- Needed: 3,000 a year, for the measuring train of a digital height gauge.
- The gear turns freely on its shaft. A torsion spring twists it against the shaft, which takes the play out of the train.
- Datum: the upper face of the plate below the gear, on the shaft's axis.
- Shaft: ground steel, 3.97 mm across.
- Above: the spring's coil and a collet fixed to the shaft both begin at 2.2 mm.
- Spring leg: 0.4 mm wire, parallel to the axis and 4.24 mm from it, reaching down to 1.2 mm.
- Setting pin: 1 mm, 5.5 mm from the axis, 172° clockwise from the leg seen from above. It comes through the collet, locks the gear to it during assembly, and is then drawn.
- Driven pinion: 18 teeth, module 0.4, 20°, axis 12.6 mm away, toothed from 0 to 2.5 mm.
- Another gear's teeth come within 11.2 mm of the axis.
- Spring torque: 5 N mm.

A plain toothed disc is enough, because the shaft carries it and the spring drives it. The centre distance gives 2 x 12.6 / 0.4 - 18 = 45 teeth and 18.8 mm across the tips.

The disc is 2 mm thick in a 2.2 mm space, so it turns freely between plate and collet. The 4.0 mm bore has 0.03 mm of play on the shaft.

Two holes go right through. The 0.7 mm one takes the spring's leg with room for its bend, and the leg presses there with 5 / 4.24 = 1.2 N. The 1 mm one takes the setting pin, so the spring stays wound while the train is put to its rack. Both lie well inside the root circle, with at least 1.8 mm of metal to the bore.

The blank is turned from brass C360, drilled, and then hobbed. The bore is reamed before hobbing, since a drill alone wouldn't hold the 0.03 mm of play. The tooth force is 5 / 9 = 0.56 N, so the brass needs no hardening, and it runs well on the steel shaft.

CAD program (CadQuery, mm):

```python
"""Sprung gear. z = 0 is its underside, 0.1 mm above the plate when the gear is midway in its space."""

from math import acos, cos, degrees, pi, radians, sin, tan
import cadquery as cq

EDGE = 0.2
BACKLASH = 0.03
TRAIN_M = 0.4
GEAR_TEETH = 45
JOURNAL_D = 4
GEAR_T = 2
SETTING_D = 1
SETTING_AT = (-5.5, 0)
WIRE_R = 4.2
WIRE_BEND = 0.6
WIRE_HOLE = 0.7


def polar(r, angle):
    return r * cos(radians(angle)), r * sin(radians(angle))


def teeth(module, count, backlash=BACKLASH):
    """A 20 degree involute wheel, one tooth on +x."""
    pitch, pressure = module * count / 2, radians(20)
    base, root, tip = pitch * cos(pressure), pitch - 1.25 * module, pitch + module
    half = lambda r: degrees((pi * module / 2 - backlash) / (2 * pitch) + tan(pressure) - pressure - tan(acos(base / r)) + acos(base / r))
    out = tip + 0.1 * module
    wheel = cq.Workplane("XY").moveTo(*polar(root, -half(root)))
    for k in range(count):
        at = 360 * k / count
        if k:
            wheel = wheel.lineTo(*polar(root, at - half(root)))
        wheel = (
            wheel.threePointArc(polar(pitch, at - half(pitch)), polar(out, at - half(out)))
            .lineTo(*polar(out, at + half(out)))
            .threePointArc(polar(pitch, at + half(pitch)), polar(root, at + half(root)))
        )
    return wheel.close()


LOWER_LEG = (WIRE_R, -WIRE_BEND)

result = (
    cq.Workplane("XY")
    .circle(TRAIN_M * (GEAR_TEETH + 2) / 2)
    .extrude(GEAR_T)
    .edges("%CIRCLE")
    .chamfer(EDGE)
    .intersect(teeth(TRAIN_M, GEAR_TEETH).extrude(GEAR_T))
    .faces(">Z")
    .workplane(origin=(0, 0, 0))
    .hole(JOURNAL_D)
    .pushPoints([LOWER_LEG])
    .hole(WIRE_HOLE)
    .pushPoints([SETTING_AT])
    .hole(SETTING_D)
)
```
